Inside a robot's spring balancer, three nested compression springs push against one moving plate, which passes their force to a pull rod. Design that plate.

- Springs, outside diameter and wire: 184 and 20 mm, 138 and 15 mm, 102 and 11 mm. They press on one side with 15.4 kN together at full stroke.
- The innermost spring has to stay centred.
- Rod: 30 mm in diameter, coming through the springs, with a shoulder down to an M24 thread. A nut 36 mm across flats holds the plate from the far side.
- The plate slides along a greased steel tube of 190 mm bore, by up to 168 mm per stroke.
- Yearly need: 1,000.

Everything round this plate is concentric, so it is one turned piece, cut from a sawn disc of cast iron. Iron slides well on a greased steel tube.

At 189.4 mm the rim leaves 0.3 mm all round in the tube, so it guides the rod's inner end. All three springs stand on one flat face. The innermost measures 102 − 2 × 11 = 80 mm inside, and a 78 mm spigot, 10 mm long, centres it.

The bore is stepped: 30.1 mm through the spigot for the rod, then 24.5 mm for its thread. The step meets the rod's shoulder, and the nut takes the springs' force on the other side.

The plate is 20 mm thick. The springs press near the rim and the nut holds the middle, which bends the plate across a diameter with about 7.7 kN × 35 mm = 270 N m. Over (189.4 − 24.5) × 20² / 6 = 11,000 mm³ that is 25 MPa on average.

CAD program (build123d, mm):

```python
"""Spring plate."""

import math
from collections import namedtuple
from build123d import *

FRONT = (1, 0, 0)
LEFT = (0, 1, 0)
UP = (0, 0, 1)
DOWN = (0, 0, -1)
PITCH = {4: 0.7, 5: 0.8, 6: 1, 8: 1.25, 10: 1.5, 12: 1.75, 16: 2}
Holes = namedtuple("Holes", "name way points d depth thread sink fine point edge", defaults=(0, None, 0, 0.36, 0))
Turned = namedtuple("Turned", "start outside inside edge", defaults=((), 0.5))
Gear = namedtuple("Gear", "teeth width blank keyed")
Miter = namedtuple("Miter", "module teeth face front back hub keyed")
Key = namedtuple("Key", "width length sink")
Coupling = namedtuple("Coupling", "teeth start end")
Reducer = namedtuple("Reducer", "case carrier back face hollow race input holes collar", defaults=(True,))


def polar(radius, angle, centre=(0, 0)):
    return centre[0] + radius * math.cos(math.radians(angle)), centre[1] + radius * math.sin(math.radians(angle))


def circle_of(count, pcd, first=0, centre=(0, 0)):
    return [polar(pcd / 2, first + k * 360 / count, centre) for k in range(count)]


def on_z(z, points=((0, 0),)):
    return [(x, y, z) for x, y in points]


FOREARM_LENGTH = 1300
PLAY = 0.04
LIGHT = 0.01
SNUG = 0.02
HARD_PRESS = 0.06
CLOSE = 0.01
MODULE, BACKLASH = 2, 0.12
SPLINE_MODULE, SPLINE_BACKLASH, SPLINE_FLOAT, HOB_RUN_OUT = 1, 0.06, 0.5, 14
SHORT_KEY, LONG_KEY = Key(5, 12, 3), Key(6, 22, 3.5)  # DIN 6885 A 5x5x12 and 6x6x22; the walls of the hollow shafts take no deeper seat
SMALL_KEY = (SHORT_KEY.width, 2)
WRIST_KEY = (LONG_KEY.width, 2.5)
J4_CASE_BOLTS, J4_CARRIER_BOLTS = circle_of(12, 230, 15), circle_of(8, 140, 22.5)
J4_REDUCER = Reducer(Turned(-8, ((200, 0), (250, 75))), 176, -4, 92, 60, 7,
                     Turned(-177, ((58, -135), (60 - 2 * PLAY, 60)), ((47, 60),), 1),
                     (Holes("case", DOWN, on_z(0, J4_CASE_BOLTS), 8, 24, 20), Holes("carrier", DOWN, on_z(-4, J4_CARRIER_BOLTS), 11, 96, sink=(18, 16))))
J4_BEARING = (65, 90, 13)
J5_BEARING = (45, 58, 7)
CORE_BEARING = (17, 26, 5)
CROSS_BEARING = (20, 42, 12)
J4_SEAL = (70, 85, 7)
J5_SEAL = (50, 58, 4)
PINION_SEAL = (45, 60, 7)
BARREL_BORE = 190
SPRING_SPIGOT = 78
ROD_D = 30
ROD_THREAD = 24
PISTON_Z = 550
PISTON = Turned(PISTON_Z - 10, ((SPRING_SPIGOT, PISTON_Z), (BARREL_BORE - 0.6, PISTON_Z + 20)), ((ROD_D + 0.1, PISTON_Z), (ROD_THREAD + 0.5, PISTON_Z + 20)), 1)
GEARBOX_FLOOR = -335
FOREARM_END = 752
J4_SPLINE, J5_SPLINE, J6_SPLINE = Coupling(56, 575, 615), Coupling(37, 541, 571), Coupling(15, 503, 523)
J5_BUSH = (45, 53, 20)
J4_TUBE = Turned(-377, ((J4_BEARING[0] + SNUG, GEARBOX_FLOOR + J4_BEARING[2]), (J4_SEAL[0], J4_SPLINE.end - J4_BEARING[2]), (J4_BEARING[0] + SNUG, J4_SPLINE.end)), ((J5_SEAL[1], -372), (54, J4_SPLINE.end)), 1)
J5_TUBE = Turned(-414, ((J5_BEARING[0] + SNUG, -381), (J5_SEAL[0], J5_SPLINE.end - J5_BUSH[2]), (J5_BUSH[0] + HARD_PRESS, J5_SPLINE.end)), ((35, J5_SPLINE.end),), 1)
J4_WHEEL_X, J5_WHEEL_X, SLOT_LENGTH = -377, -397, 34
WRIST_FLOOR = 122
WRIST_SEAT = FOREARM_END + J4_REDUCER.face - FOREARM_LENGTH
SIDE_GEAR = Gear(50, 16, Turned(0, ((104, 16), (32, 24), (27, 26)), ((18, 26),)), WRIST_KEY)
IDLER = Gear(90, 16, Turned(0, ((184, 16), (56, 22)), ((37, 4), (CROSS_BEARING[1] - LIGHT, 22))), None)
IDLER_X = -MODULE * (SIDE_GEAR.teeth + IDLER.teeth) / 2
CROSS_X = 2 * IDLER_X
SHAFT_END_Y = 147.5
LARGE_MITER, SMALL_MITER = Miter(2.5, 31, 12, 32, 62, 56, WRIST_KEY), Miter(2, 21, 9, 16, 30, 30, SMALL_KEY)
J5_SPLINE_X, J6_SPLINE_X = (spline._replace(start=spline.start - FOREARM_LENGTH, end=spline.end - FOREARM_LENGTH) for spline in (J5_SPLINE, J6_SPLINE))
CORE_SHOULDERS = (-747, -317)
J5_PINION_SHAFT = Turned(J5_SPLINE_X.start, ((39, J5_SPLINE_X.end + HOB_RUN_OUT), (PINION_SEAL[0], WRIST_SEAT), (40 + SNUG, CROSS_X - LARGE_MITER.back), (35 - PLAY, -312)),
                         ((CORE_BEARING[1] - LIGHT, CORE_SHOULDERS[0]), (21, CORE_SHOULDERS[1]), (CORE_BEARING[1] - LIGHT, -312)), 1)
J6_PINION_SHAFT = Turned(J6_SPLINE_X.start, ((17 - CLOSE, CORE_SHOULDERS[0]), (19, CORE_SHOULDERS[1]), (17 - CLOSE, CROSS_X - SMALL_MITER.back), (15 - PLAY, -295)), edge=1)
J5_CROSS_SHAFT = Turned(34, ((18 - PLAY, LARGE_MITER.back), (20 + LIGHT, 84), (25, 110), (20 + LIGHT, WRIST_FLOOR - 0.5), (18 - PLAY, SHAFT_END_Y)))
J6_CROSS_SHAFT = Turned(15, ((15 - PLAY, SMALL_MITER.back), *J5_CROSS_SHAFT.outside[1:]))
KEYS = {J4_TUBE: {J4_WHEEL_X + 22: LONG_KEY}, J5_TUBE: {J5_WHEEL_X + 8: SHORT_KEY}, J5_PINION_SHAFT: {-329.5: LONG_KEY}, J6_PINION_SHAFT: {-303: SHORT_KEY},
        J5_CROSS_SHAFT: {48: LONG_KEY, 134.5: LONG_KEY}, J6_CROSS_SHAFT: {22.5: SHORT_KEY, 134.5: LONG_KEY}}


def at(point, way, toward=None):
    """A place whose z points along way, and whose x points along toward."""
    return Location(Plane(point, x_dir=toward or (FRONT if not way[0] else UP if way[1] else LEFT), z_dir=way))


def outline(corners):
    """A polygon of corners (x, y) or (x, y, radius)."""
    with BuildSketch() as sketch:
        Polygon(*[corner[:2] for corner in corners], align=None)
        for x, y, radius in (corner for corner in corners if len(corner) == 3):
            fillet(sketch.vertices().sort_by_distance((x, y, 0))[0], radius)
    return sketch.face()


def disc(diameter, centre=(0, 0)):
    return Face(Wire.make_circle(diameter / 2, Plane((*centre, 0))))


def half(corners):
    """A half section (radius, z) to revolve about z."""
    return Plane.XZ * outline(corners)


def spun(corners, place=Location()):
    with BuildPart() as part:
        revolve(half(corners), Axis.Z)
    return place * part.solid()


def profile(shape):
    """The half section of a turned shape, outside first, with its outer corners chamfered."""
    def run(steps):
        return [point for (d, end), begin in zip(steps, [shape.start, *(z for _, z in steps)]) for point in ((d / 2, begin), (d / 2, end))]
    corners = run(shape.outside) + run(shape.inside or ((0, shape.outside[-1][1]),))[::-1]
    points = []
    for before, corner, after in zip(corners[-1:] + corners, corners, corners[1:] + corners[:1]):
        convex = (corner[0] - before[0]) * (after[1] - corner[1]) > (corner[1] - before[1]) * (after[0] - corner[0])
        if convex and corner[0]:
            size = min(shape.edge, 0.4 * math.dist(before, corner), 0.4 * math.dist(corner, after))
            points += [tuple(c + (o - c) * size / math.dist(other, corner) for c, o in zip(corner, other)) for other in (before, after)]
        else:
            points.append(corner)
    return points


def tube(inner, outer, start, end):
    return ((inner / 2, start), (outer / 2, start), (outer / 2, end), (inner / 2, end))


def pitch_of(holes):
    return holes.fine or PITCH[holes.d]


def tap_drill(holes):
    return round(holes.d - pitch_of(holes), 1)


def drill(patterns):
    """Cuts plain, counterbored and tapped holes, each ending in the drill's point."""
    tools = []
    for holes in patterns:
        r = (tap_drill(holes) if 0 < holes.thread < holes.depth else holes.d) / 2
        mouth = [(holes.sink[0] / 2, 0), (holes.sink[0] / 2, -holes.sink[1]), (r, -holes.sink[1])] if holes.sink else [(holes.d / 2, 0)]
        if holes.edge:
            mouth[:1] = (mouth[0][0] + holes.edge, 0), (mouth[0][0], -holes.edge)
        thread = [(holes.d / 2, -holes.thread), (r, -holes.thread)] if r < holes.d / 2 else []
        tool = spun([(0, 0), *mouth, *thread, (r, -holes.depth), (0, -holes.depth - holes.point * r)])
        tools += [at(point, holes.way) * tool for point in holes.points]
    add(tools, mode=Mode.SUBTRACT)


def key_shape(radius, z, width, length, height=None):
    """A round-ended key that stands on radius at +x, lying along z."""
    with BuildPart() as part:
        with BuildSketch(Plane.YZ.offset(radius)):
            with Locations((0, z)):
                SlotOverall(length, width, rotation=90)
        extrude(amount=height or width)
    return part.solid()


def key_floor(shape, z, key):
    """The radius at which a key lies in the shaft at z."""
    return round(next(d for d, end in shape.outside if end > z)) / 2 - key.sink


def half_tooth(module, teeth, radius, backlash=BACKLASH):
    """Half the angle that a 20 degree involute tooth spans at radius."""
    pressure, pitch = math.radians(20), module * teeth / 2
    local = math.acos(min(1, pitch * math.cos(pressure) / radius))
    return math.degrees((math.pi * module / 2 - backlash) / (2 * pitch) + math.tan(pressure) - pressure - math.tan(local) + local)


def spur_teeth(teeth, module=MODULE, backlash=BACKLASH, tip=1.05):
    """The outline of a spur gear or spline with a tooth on +x; its tips reach just past the blank."""
    pitch = module * teeth / 2
    flank = [(r, half_tooth(module, teeth, r, backlash)) for r in (pitch - 1.25 * module, pitch, pitch + tip * module)]
    edges = []
    for middle in (k * 360 / teeth for k in range(teeth)):
        rising, falling = [polar(r, middle - a) for r, a in flank], [polar(r, middle + a) for r, a in flank[::-1]]
        edges += [Edge.make_three_point_arc(*rising), Edge.make_line(rising[-1], falling[0]), Edge.make_three_point_arc(*falling),
                  Edge.make_line(falling[-1], polar(flank[0][0], middle + 360 / teeth - flank[0][1]))]
    return Face(Wire(edges))


def spline_socket(spline):
    return spur_teeth(spline.teeth, SPLINE_MODULE, 0, 1.2)


def spline_neck(spline):
    """The relief behind a spline, in which the hob runs out."""
    return SPLINE_MODULE * (spline.teeth - 3), SPLINE_MODULE * (spline.teeth + 3), spline.end, spline.end + HOB_RUN_OUT


def cut_spline(teeth, start, end):
    gaps = Face(disc(SPLINE_MODULE * (teeth + 3)).outer_wire(), [spur_teeth(teeth, SPLINE_MODULE, SPLINE_BACKLASH).outer_wire()])
    extrude(Plane.XY.offset(start) * gaps, end - start, dir=UP, mode=Mode.SUBTRACT)


shape = PISTON
holes = ()
reliefs = ()
slots = ()
spline = None
socket = None

with BuildPart() as part:
    revolve(half(profile(shape)), Axis.Z)
    for relief in reliefs:
        revolve(half(tube(*relief)), Axis.Z, mode=Mode.SUBTRACT)
    for z, key in KEYS.get(shape, {}).items():
        add(key_shape(key_floor(shape, z, key), z, key.width, key.length), mode=Mode.SUBTRACT)
    if spline:
        revolve(half(tube(*spline_neck(spline))), Axis.Z, mode=Mode.SUBTRACT)
        cut_spline(*spline)
    if socket:
        extrude(Plane.XY.offset(socket.end) * spline_socket(socket), socket.end - socket.start + SPLINE_FLOAT, dir=DOWN, mode=Mode.SUBTRACT)
    for z, width in slots:
        add(key_shape(0, z, width, 2 * SLOT_LENGTH, 40), mode=Mode.SUBTRACT)
    if holes:
        drill(holes)

result = part.part
```
